- Front of a pump's control panel: it frames keys, display and lamps.
- Datum: middle of the top edge, x to the right, y up, in mm.
- Seat: a recess of 151.6 × 57.6, 1.5 deep, with a ledge 2.3 wide at the ends and 4.3 along top and bottom.
- Six soft oval keys, 19 × 12, at (−4.5, 17.5, 39.5 and 61.5; −43.5), (−62.5, −34.5) and (−47.5, −44).
- A 48 × 30 oval ring of four keys at (46, −21.5), round a 14 × 9 hub. Gaps of 1.7 at ±26° part the keys; a soft post stands under the hub.
- Display face 58.6 × 15.6 at (−36, −17.5).
- Ø3 light pipes at x −34.5, y −30.5, −35.5 and −40.5.
- Keys stand 0.6 proud and move 0.5.
- Wiped clean; 500 a year.

Keys must move freely while dirt stays out, so each opening is 0.3 mm larger than its key all round. The plate is 151 × 57 × 1.5 mm: flush in its recess, with 0.3 mm play, and glued to the ledge. Flush edges are easy to wipe.

Acrylic sheet cuts cleanly on a laser, with no mould to pay for at 500 a year. The three lamp holes are drilled to Ø3, a close fit for the light pipes, which are glued in. The display's window is 59 × 16 mm.

The ring of keys is the delicate place. Its hub hangs on four arms that fill the gaps between the keys, each 1.1 mm wide after clearance; the soft post under the hub carries a finger's push. Between the ring and the key below it only about 0.8 mm of sheet is left. That strip can crack in handling, so the plate needs care until it is glued down.

The model, in OpenSCAD:

```openscad
// Fascia.

$fn = 192;

KEYPAD_W = 151;
KEYPAD_H = 57;
FASCIA_T = 1.5;
DISPLAY_AT = [-36, -17.5];
DISPLAY_W = 59;
DISPLAY_H = 16;
DIAL_AT = [46, -21.5];
DIAL = [24, 15];
DIAL_HUB = [7, 4.5];
DIAL_SPLIT = 26;
DIAL_WEB = 1.7;
KEY = [9.5, 6];
KEY_GAP = 0.3;
KEYS = [for (k = [0:3]) [-4.5 + 22 * k, -43.5], [-62.5, -34.5], [-47.5, -44]];
LAMPS = [for (k = [0:2]) [-34.5, -30.5 - 5 * k]];

// A centred rectangle with rounded corners.
module rounded_rectangle(w, h, radius) {
    offset(r = radius)
        square([w - 2 * radius, h - 2 * radius], center = true);
}

// An ellipse with the given x and y radii.
module ellipse(radii) {
    scale(radii) circle(r = 1);
}

// Six oval keys, and four more in a ring.
module key_shapes(grow = 0) {
    translate(DIAL_AT)
        difference() {
            ellipse([DIAL[0] + grow, DIAL[1] + grow]);
            ellipse([DIAL_HUB[0] - grow, DIAL_HUB[1] - grow]);
            for (turn = [DIAL_SPLIT, -DIAL_SPLIT])
                rotate(turn)
                    square([3 * DIAL[0], DIAL_WEB - 2 * grow], center = true);
        }
    for (at = KEYS)
        translate(at)
            ellipse([KEY[0] + grow, KEY[1] + grow]);
}

module fascia() {
    linear_extrude(height = FASCIA_T)
        difference() {
            translate([0, -KEYPAD_H / 2])
                rounded_rectangle(KEYPAD_W, KEYPAD_H, 1.5);
            key_shapes(KEY_GAP);
            translate(DISPLAY_AT)
                rounded_rectangle(DISPLAY_W, DISPLAY_H, 0.5);
            for (at = LAMPS)
                translate(at)
                    circle(r = 1.5);
        }
}

fascia();
```
